Two equal intermediate gears carry the drive from a motor to the wrist's tilt axis, in a row inside a greased gear case. Design the gear; 600 are needed a year.

Each turns on a 6204 ball bearing (20 × 47 × 14) on a fixed axle. The gear must hold the outer ring in both directions. Take the bearing face nearest the case floor as zero, positive toward the cover. The mating gears share a tooth band from −2 to 18. The floor is at −9 and the cover at 30 or more. The axle has a collar of 28 diameter below the bearing.

Teeth are module 2.5, 20°. The first gear stands 107.5 from a wheel of 50 teeth, the two are 90 apart, and the second is 67.5 from a pinion of 18. The pinion gives 22 N m at peak, and the gears run at up to 2,000 rpm in both directions. We can't grind tooth flanks.

The centre distances leave a pitch radius of 45, so 36 teeth, 20 wide. The peak tooth force is 22 / 0.0225 = 980 N. Both meshes push an idler the same way, so its bearing takes about 2 kN.

The bearing is pressed into a 46.98 seat against a 2 mm lip. The lip's opening of 41 clears the axle's collar. A circlip in a 49.5 groove holds the other side. With a body only as wide as the teeth, just 2 mm would stand behind that groove, so a 60 mm hub rises 2 mm past the teeth and makes it 4.

The gear is turned and hobbed from 16MnCr5 and case-hardened, and the bearing seat is ground. The flanks stay as hardened, so each tooth is thinned by 0.125 mm to keep the mesh free.

The part in build123d (millimetres):

```python
"""Idler. z = 0 is its face toward the case floor, 2 mm below the bearing face that the brief takes as zero; z points to the cover."""

import math
from typing import NamedTuple
from build123d import *

UP = (0, 0, 1)
STOCK = 4  # on the faces of castings that are machined; where these meet the cast skin, the edge is broken 0.3 by hand before painting
TIGHT = 0.02  # interference of a pressed bearing ring
LEAD = 1  # chamfer at the mouth of a seat


def around(count, start=0):
    return tuple(start + 360 * k / count for k in range(count))


def polar(radius, angle, centre=(0, 0)):
    return centre[0] + radius * math.cos(math.radians(angle)), centre[1] + radius * math.sin(math.radians(angle))


class Teeth(NamedTuple):
    module: float
    count: int
    width: float

    @property
    def pitch_r(self):
        return self.module * self.count / 2

    @property
    def tip_r(self):
        return self.pitch_r + self.module


IDLER = Teeth(2.5, 36, 20)
BACKLASH = 0.05  # of the module, each gear
IDLER_BEARING = (20, 47, 14)
CIRCLIP = (49.5, 2, 1.75, 4.4)  # DIN 472 for the idlers: diameter and width of its groove, thickness, radial width
IDLER_HUB = (60, 22)  # diameter, length; it gives the groove its shoulder


def facing(at, up, along=None):
    """The plane through a point that looks toward up."""
    return Plane(at, x_dir=along or ((0, 1, 0) if abs(Vector(up).X) > 0.9 else (1, 0, 0)), z_dir=up)


def placed(at, up, along=None):
    return facing(at, up, along).location


def outline(plane, points):
    """A polygon; a third number rounds that corner, or chamfers it if negative."""
    with BuildSketch(plane) as sketch:
        with BuildLine():
            Polyline(*[p[:2] for p in points], close=True)
        make_face()
        for p in points:
            if len(p) > 2:
                corner = sketch.vertices().sort_by_distance((p[0], p[1], 0))[0]
                fillet(corner, p[2]) if p[2] > 0 else chamfer(corner, -p[2])
    return sketch.sketch


def oblong(plane, at, length, width, radius=None, angle=0):
    """A rectangle with round corners; without a radius, a slot."""
    with BuildSketch(plane) as sketch:
        with Locations(at):
            if radius is None:
                SlotOverall(max(length, width), min(length, width), rotation=angle + 90 * (width > length))
            elif radius:
                RectangleRounded(length, width, radius, rotation=angle)
            else:
                Rectangle(length, width, rotation=angle)
    return sketch.sketch


def disc(plane, diameter, at=(0, 0)):
    with BuildSketch(plane) as sketch:
        with Locations(at):
            Circle(diameter / 2)
    return sketch.sketch


def prism(sketch, way, length, edge=0, mode=Mode.ADD):
    """Extrudes a sketch, and rounds the edges at both ends."""
    with BuildPart() as feature:
        extrude(sketch, amount=length, dir=way)
        if edge:
            ends = feature.faces().filter_by(Plane(origin=(0, 0, 0), z_dir=way))
            fillet([e for f in ends for e in f.edges()], edge)
    add(feature.part, mode=mode)


def barrel(at, way, diameter, length, edge=0, mode=Mode.ADD):
    prism(disc(facing(at, way), diameter), way, length, edge, mode)


def turned(profile, plane=Plane.XY, mode=Mode.ADD):
    """Revolves (radius, height) points about the plane's normal."""
    section = Plane(plane.origin, x_dir=plane.x_dir, z_dir=-plane.y_dir)
    revolve(outline(section, profile), axis=Axis(plane.origin, plane.z_dir), mode=mode)


class Facing(NamedTuple):
    """A round face that is milled flat; hole is what lies open in its middle."""
    name: str
    at: tuple
    up: tuple
    d: float
    hole: float = 0


class Pad(NamedTuple):
    """A raised pad that is milled flat, by passes along its length."""
    name: str
    at: tuple
    up: tuple
    along: tuple
    length: float
    width: float


class Seat(NamedTuple):
    """A round recess. hole: what lies open in its floor; fit: it is finished and has a lead-in; cored: the casting has it, less the stock."""
    name: str
    at: tuple
    up: tuple
    d: float
    depth: float
    hole: float = 0
    fit: bool = False
    cored: bool = True


class Holes(NamedTuple):
    """Like holes that run from their points against up. A counterbore (diameter, height) stands above the points."""
    name: str
    points: list
    up: tuple
    d: float
    depth: float
    pitch: float = 0
    through: bool = False
    sink: tuple = None
    ream: bool = False
    pointed: bool = False  # the counterbore is drilled, and ends in a cone
    centre: tuple = None  # of the circle on which dowel holes lie

    @property
    def drill(self):
        return round(self.d - self.pitch - self.ream * (0.2 if self.d < 13 else 0.5) + 0.01, 1)

    @property
    def drill_depth(self):
        return self.depth + math.ceil(2 * self.pitch)


def cutter(f):
    """The room that the tools sweep for one feature, standing on z = 0."""
    with BuildPart(mode=Mode.PRIVATE) as tool:
        if isinstance(f, Facing):
            barrel((0, 0, 0), UP, f.d + 4, STOCK + 1)
        elif isinstance(f, Pad):
            prism(oblong(Plane.XY, (0, 0), f.length + 4, f.width + 4, 0), UP, STOCK + 1)
        elif isinstance(f, Seat):
            r, mouth = f.d / 2, min(LEAD, f.depth / 8) * f.fit
            wall = [(r, -mouth), (r + mouth, 0), (r + mouth, 0.5)] if f.fit else [(r, STOCK + 1)]
            turned([(0, -f.depth), (r, -f.depth), *wall, (0, wall[-1][1])])
        else:
            r, core = f.d / 2, f.drill / 2
            top = [(0, f.sink[1]), (f.sink[0] / 2, f.sink[1]), (f.sink[0] / 2, 0), (r, -0.6 * (f.sink[0] / 2 - r) * f.pointed)] if f.sink else [(0, 1), (r, 1)]
            pilot = [(core, -f.depth), (core, -f.drill_depth)] if f.pitch else [(core, -f.depth)] * f.ream
            end = [(r, -f.depth - 1), (0, -f.depth - 1)] if f.through else [(r, -f.depth), *pilot, (0, -f.drill_depth - 0.6 * core)]
            turned(top + end)
    return tool.part


def machine(*features):
    """Takes away what the cutters take: faces and seats first, then the holes."""
    for f in features:
        if not isinstance(f, Holes):
            add(placed(f.at, f.up, f.along if isinstance(f, Pad) else None) * cutter(f), mode=Mode.SUBTRACT)
    holes = [Plane(p, z_dir=f.up).location * tool for f in features if isinstance(f, Holes) for tool in [cutter(f)] for p in f.points]
    if holes:
        add(holes, mode=Mode.SUBTRACT)


def toothed(teeth, z):
    """Cuts involute teeth from height z upward. A tooth points along +x."""
    pressure = math.radians(20)
    base, root = teeth.pitch_r * math.cos(pressure), teeth.pitch_r - 1.25 * teeth.module
    at_base = (math.pi / 2 + BACKLASH) / teeth.count - math.tan(pressure) + pressure

    def half(radius):
        roll = math.acos(min(base / radius, 1))
        return math.degrees(at_base + math.tan(roll) - roll)

    start, out = max(base, root), teeth.tip_r + 0.5
    radii = [start + (out - start) * f for f in (0, 0.1, 0.3, 0.6, 1)]
    with BuildSketch(mode=Mode.PRIVATE) as gap:
        with BuildLine():
            for s in (1, -1):
                Spline(*[polar(r, s * half(r)) for r in radii])
                if base > root:
                    Line(polar(root, s * half(base)), polar(base, s * half(base)))
            for r in (root, out):
                ThreePointArc(*[polar(r, s * half(r)) for s in (-1, 0, 1)])
        make_face()
    with BuildPart(mode=Mode.PRIVATE) as space:
        extrude(gap.sketch, amount=teeth.width + 0.2, dir=UP)
    add([Pos(0, 0, z - 0.1) * Rot(0, 0, a) * space.part for a in around(teeth.count, 180 / teeth.count)], mode=Mode.SUBTRACT)


IDLER_LIP, IDLER_SEAT = 2, IDLER_BEARING[1] - TIGHT
CIRCLIP_Z = IDLER_LIP + IDLER_BEARING[2]
IDLER_PROFILE = [(IDLER_BEARING[1] / 2 - 3, 0), (IDLER.tip_r, 0), (IDLER.tip_r, IDLER.width), (IDLER_HUB[0] / 2, IDLER.width), (IDLER_HUB[0] / 2, IDLER_HUB[1], -0.5), (IDLER_SEAT / 2, IDLER_HUB[1], -0.5),
                 (IDLER_SEAT / 2, CIRCLIP_Z + CIRCLIP[1]), (CIRCLIP[0] / 2, CIRCLIP_Z + CIRCLIP[1]), (CIRCLIP[0] / 2, CIRCLIP_Z), (IDLER_SEAT / 2, CIRCLIP_Z),
                 (IDLER_SEAT / 2, IDLER_LIP), (IDLER_BEARING[1] / 2 - 3, IDLER_LIP)]


def plain_gear(profile, teeth, *holes):
    with BuildPart() as gear:
        turned(profile)
        machine(*holes)
        toothed(teeth, 0)
    return gear.part


result = plain_gear(IDLER_PROFILE, IDLER)
```
